Two of these blades make one folding propeller on a spraying drone, turning anticlockwise seen from above at up to 4,600 rpm and lifting up to 154 N together. Each pivots 31 mm from the rotor's axis on a metal bush 10 mm across, between nylon washers 10 mm apart; the hub's post comes to within 24 mm of the pivot, and the next rotor, with an equal propeller, stands 853 mm away. Spray, sun and grit strike it, it must fold by hand, and 1,800 are wanted each year.

At 1,800 a year a mould pays, and it repeats the twist and the mass. PA6-GF30 takes knocks, but the neck needs a spin test.

The blade reaches 350 mm from its pivot, so the propeller is 762 mm across and leaves 91 mm to its neighbour. The chord is widest, 80 mm, at 120 mm out. Pitch falls from 17° to 7.5° at the tip, and thickness from 5.6 to 1.5 mm. Both edges keep a land, 0.9 mm over most of the span, where the mould parts along the twist.

A blade weighs about 80 g, centred 165 mm from the rotor's axis: 0.08 × 0.165 × 482² = 3.1 kN at full speed. The root is a disc 32 mm across and 10 mm thick with a 10.2 mm eye. A solid disc would sink and trap voids, so a ring groove in each face leaves a 4 mm web. Beside the eye 188 mm² remain, at a mean of 16 MPa. The eye's edge bears about three times that, 50 MPa: roughly half the strength of damp PA6-GF30 at 23 °C, and heat and the weld line at the eye lower that strength further. The spin test must therefore prove the eye as well as the neck.

The part in build123d (millimetres):

```python
"""Blade CCW. The origin is on the pivot's axis, at mid-height of the root; x runs out to the tip, z up."""

import functools
import math
from build123d import *

ROOT_R = 16
ROOT_T = 10
ROOT_CORE, ROOT_WEB = (10, 12.5), 4  # a ring groove in each face cores the root out
BUSH_D = 10
BLADE_ROWS = [  # span, leading edge, trailing edge, thickness, edge land, pitch angle, camber
    (6, 13, -13, 5.6, 5, 0, 0),
    (22, 17, -17, 5.6, 4, 4, 0),
    (48, 23, -26, 5.3, 1.3, 13, 0.8),
    (82, 29, -39, 5, 0.9, 17, 1.8),
    (120, 30, -47, 4.8, 0.9, 15.5, 2.1),
    (162, 28, -42, 4.5, 0.9, 12.5, 1.9),
    (208, 24, -32, 3.8, 0.9, 10.5, 1.5),
    (255, 20, -24, 3, 0.9, 9, 1.1),
    (302, 16, -18, 2.2, 0.9, 8, 0.8),
    (350, 13, -13, 1.5, 0.9, 7.5, 0.3),
]
Z = Vector(0, 0, 1)


def turned(profile, plane=Plane.XZ):
    """The half section of a round piece, from (radius, z) corners."""
    with BuildSketch(plane) as section:
        Polygon(*profile, align=None)
    return section.sketch


def rod(at, way, d, length, mode=Mode.ADD):
    add(Solid.make_cylinder(d / 2, length, Plane(origin=at, z_dir=way)), mode=mode)


def hole(at, way, d, depth):
    rod(at, way, d, depth, Mode.SUBTRACT)


def aerofoil(x, lead, trail, thick, land, pitch, camber):
    """One section of the blade, with a small land at both edges for the mould's parting."""
    fullness = [(0, 0), (0.08, 0.58), (0.3, 1), (0.65, 0.68), (1, 0)]
    slope = math.tan(math.radians(pitch))
    sides = []
    for way, share in ((1, 0.7), (-1, 0.3)):
        chord = [(lead + (trail - lead) * s, f) for s, f in fullness]
        points = [Vector(x, y, y * slope + f * camber + way * (land / 2 + share * f * (thick - land))) for y, f in chord]
        sides.append(Edge.make_spline(points[::way], parameters=list(range(len(points)))))
    back, face = sides
    return Face(Wire([back, Edge.make_line(back @ 1, face @ 0), face, Edge.make_line(face @ 1, back @ 0)]))


@functools.cache
def make_blade_ccw():
    with BuildPart() as blade:
        loft([aerofoil(*row) for row in BLADE_ROWS])
        root = [(0, -ROOT_T / 2), (ROOT_R - 0.1, -ROOT_T / 2), (ROOT_R, -1.5), (ROOT_R, 1.5), (ROOT_R - 0.1, ROOT_T / 2), (0, ROOT_T / 2)]
        revolve(turned([(-r, z) for r, z in root]))
        hole((0, 0, -ROOT_T), Z, BUSH_D + 0.2, 2 * ROOT_T)
        inner, outer = ROOT_CORE
        groove = [(inner, ROOT_T / 2), (inner + 0.1, ROOT_WEB / 2), (outer - 0.1, ROOT_WEB / 2), (outer, ROOT_T / 2)]
        for side in (-1, 1):
            revolve(turned([(-r, side * z) for r, z in groove]), mode=Mode.SUBTRACT)
    return blade.part


result = make_blade_ccw()
```
